- Lowest structural plate of a 50 kg indoor robot; 60 a year. Floors may be wet.
- Datum: plate centre, x right, y forward, mm.
- On top: eight 15.9 mm posts, M6, at (±96, ±175), (±175, ±96).
- Below: wheel forks at (±136, −68), M6 on 44 × 20, two pressed 6 mm dowels 16 apart in x; castor plates 60 square at (±88, 174), M6 on 48 × 48.
- Tyres 165 × 45 at (±196, 0), axle 17.5 below the underside, swinging 4 fore and aft.
- Battery 180 square, below (0, −22), sealed by a 10 mm foam strip; plugs reached from below. Tray: M4 at (±50, 81.5), (±50, −125.5).
- Other M4: (±55, ±214), (±188, ±150), (±158, ±30), (±40, 185), (±34, −198), (±75, −172), (±75, −116), (±63, 76), (±63, 136), (−116, 40), (−116, −44), (116, 37), (116, −41), (±91, −132), (±153, −132), (±98, 142), (±158, 142).
- Motor leads: 20 mm grommets at (±106, 58).
- Surrounding skirt: 454 across inside, corners R122 about (±93, ±93).

Nearly everything in the base is screwed to this plate, so I want metal that takes threads directly. 9.53 mm S235 gives an M6 more than one and a half diameters and needs no nuts. Its weight also lies low, which helps a robot that carries an arm. It is laser-cut, then drilled, tapped, reamed and countersunk; the 3.3 mm core holes of the M4 threads are too small to laser-cut cleanly in plate this thick. Black paint keeps it from rusting on wet floors; threads and dowel holes are plugged while it is painted.

The outline stays 3 mm inside the skirt. The wheel openings are 177 mm long for a 165 mm tyre that swings, and pass its inner flank by 3 mm. Their corners are R15, because square ones would reach under the edges of the posts at (±175, ±96).

The hatch is 156 mm square. That leaves 12 mm of plate over each edge of the battery, enough for the 10 mm foam. The posts' screws are countersunk from below, since the castor plates cover two of them. The dowel holes are reamed to 6 mm for a press fit.

CAD program (CadQuery, mm):

```python
"""Floor plate."""

import math
import cadquery as cq

HALF = 240  # deck rim, centre to side; every other outline is an offset of this one
CORNER_AT, CORNER_R = 93, 135
SKIRT_WINDOW = -29
FLOOR_OUT = -16
CASTOR_BOLTS, CASTOR_BOLT, CASTOR_AT = (48, 48), 6, (88, 174)  # as far forward as the shell lets it swivel
FLOOR_T = 9.53
POST_NEAR, POST_FAR = 96, 175
WHEEL_D = 165
WHEEL_W = 45
TRACK = 392
PIVOT_Y = -68
CARRIER_X = 136
FORK_BOLTS, FORK_DOWELS = (44, 20), 16
ARCH_X = 169
ARCH_FOOT = 18
ARCH_BOLTS = 60
MOTOR_LEAD_AT, MOTOR_LEAD_D = (106, 58), 20
BATTERY, BATTERY_Y, HATCH = (180, 180, 66), -22, 156
GUARD_FOOT = 17
GUARD_BOLTS = 100
# a bought box: its place, the spacing of the holes in its ears, and how far its sockets are turned from +y
WHEEL_DRIVER = ((0, -144), (150, 56), 0)
COMPUTER = ((0, 106), (126, 60), 180)
SAFETY_RELAY = ((-116, -2), (84, 0), -90)
ROUTER = ((116, -2), (78, 0), 90)
CONTACTORS = [((side * 122, -132), (62, 0), 0) for side in (-1, 1)]
RESISTORS = [((side * 128, 142), (60, 0), 180) for side in (-1, 1)]
SCANNER_Y = 183
BRACKET_FOOT_W = 96
CARRIER_FOOT_Y, CARRIER_FOOT_X = -198, 34
CLEAR = {2: 2.4, 2.5: 2.9, 3: 3.4, 4: 4.5, 5: 5.5, 6: 6.6}
SINK = 13.5


def corners(dx, dy, at=(0, 0)):
    return sorted({(at[0] + sx * dx / 2, at[1] + sy * dy / 2) for sx in (-1, 1) for sy in (-1, 1)})


SIDE_AT = ((HALF - CORNER_R) ** 2 - 2 * CORNER_AT ** 2) / (2 * (CORNER_AT - HALF + CORNER_R))  # the bowed sides' centres lie this far beyond the middle
POSTS = corners(2 * POST_NEAR, 2 * POST_FAR) + corners(2 * POST_FAR, 2 * POST_NEAR)
SKIRT_SCREWS = corners(110, 2 * (HALF + SKIRT_WINDOW + 3)) + corners(2 * 188, 2 * 150)
GUARD_SCREWS = corners(GUARD_BOLTS, BATTERY[1] + GUARD_FOOT + 10)  # from the battery's middle
ARCH_SCREWS = corners(2 * ARCH_X - ARCH_FOOT - 4, ARCH_BOLTS)
MOTOR_LEADS = corners(2 * MOTOR_LEAD_AT[0], 0, (0, MOTOR_LEAD_AT[1]))
BRACKET_SCREWS = corners(BRACKET_FOOT_W - 16, 0, (0, SCANNER_Y + 2))
CARRIER_SCREWS = corners(2 * CARRIER_FOOT_X, 0, (0, CARRIER_FOOT_Y))
WHEEL_ROOM, WHEEL_ROOM_R = WHEEL_D + 12, 15  # a tyre swings fore and aft with its rocker; the round corners leave the posts their seats
FLOOR_UNITS = [WHEEL_DRIVER, COMPUTER, SAFETY_RELAY, ROUTER, *CONTACTORS, *RESISTORS]


def plan(offset):
    """The base's outline, moved outward by offset: four bowed sides and four round corners."""
    r, angle = CORNER_R + offset, math.atan2(CORNER_AT, CORNER_AT + SIDE_AT)
    u, v = CORNER_AT + r * math.cos(angle), CORNER_AT + r * math.sin(angle)
    w, h = CORNER_AT + r * math.cos(math.radians(45)), HALF + offset
    return (
        cq.Workplane("XY")
        .moveTo(u, -v)
        .threePointArc((h, 0), (u, v))
        .threePointArc((w, w), (v, u))
        .threePointArc((0, h), (-v, u))
        .threePointArc((-w, w), (-u, v))
        .threePointArc((-h, 0), (-u, -v))
        .threePointArc((-w, -w), (-v, -u))
        .threePointArc((0, -h), (v, -u))
        .threePointArc((w, -w), (u, -v))
        .close()
    )


def ears(unit):
    at, spacing, turn = unit
    return corners(*spacing[::-1 if turn % 180 else 1], at)


def castor_bolts(side=1):
    return corners(*CASTOR_BOLTS[::-1], (side * CASTOR_AT[0], CASTOR_AT[1]))


def at_forks(dx, dy):
    return [p for side in (-1, 1) for p in corners(dx, dy, (side * CARRIER_X, PIVOT_Y))]


def at_battery(points):
    return [(x, y + BATTERY_Y) for x, y in points]


fittings = SKIRT_SCREWS + at_battery(GUARD_SCREWS) + ARCH_SCREWS + BRACKET_SCREWS + CARRIER_SCREWS + [p for unit in FLOOR_UNITS for p in ears(unit)]

wheel_rooms = (
    cq.Workplane("XY")
    .rarray(TRACK + 40, 1, 2, 1)
    .rect(WHEEL_W + 46, WHEEL_ROOM)
    .extrude(FLOOR_T)
    .edges("|Z")
    .fillet(WHEEL_ROOM_R)
)
hatch = (
    cq.Workplane("XY")
    .center(0, BATTERY_Y)
    .rect(HATCH, HATCH)
    .extrude(FLOOR_T)
    .edges("|Z")
    .fillet(6)
)

plate = plan(FLOOR_OUT).extrude(FLOOR_T).cut(wheel_rooms).cut(hatch)

# posts, sunk from below
plate = (
    plate.faces("<Z")
    .workplane(origin=(0, 0, 0))
    .pushPoints(POSTS)
    .cskHole(CLEAR[6], SINK, 90)
)

# motor leads, forks, dowels, fittings and castors
plate = (
    plate.faces(">Z")
    .workplane(origin=(0, 0, 0))
    .pushPoints(MOTOR_LEADS)
    .hole(MOTOR_LEAD_D)
    .pushPoints(at_forks(*FORK_BOLTS))
    .cskHole(CLEAR[6], SINK, 90)
    .pushPoints(at_forks(FORK_DOWELS, 0))
    .hole(6)
    .pushPoints(fittings)
    .hole(4)
    .pushPoints(castor_bolts(-1) + castor_bolts())
    .hole(CASTOR_BOLT)
)

result = plate
```
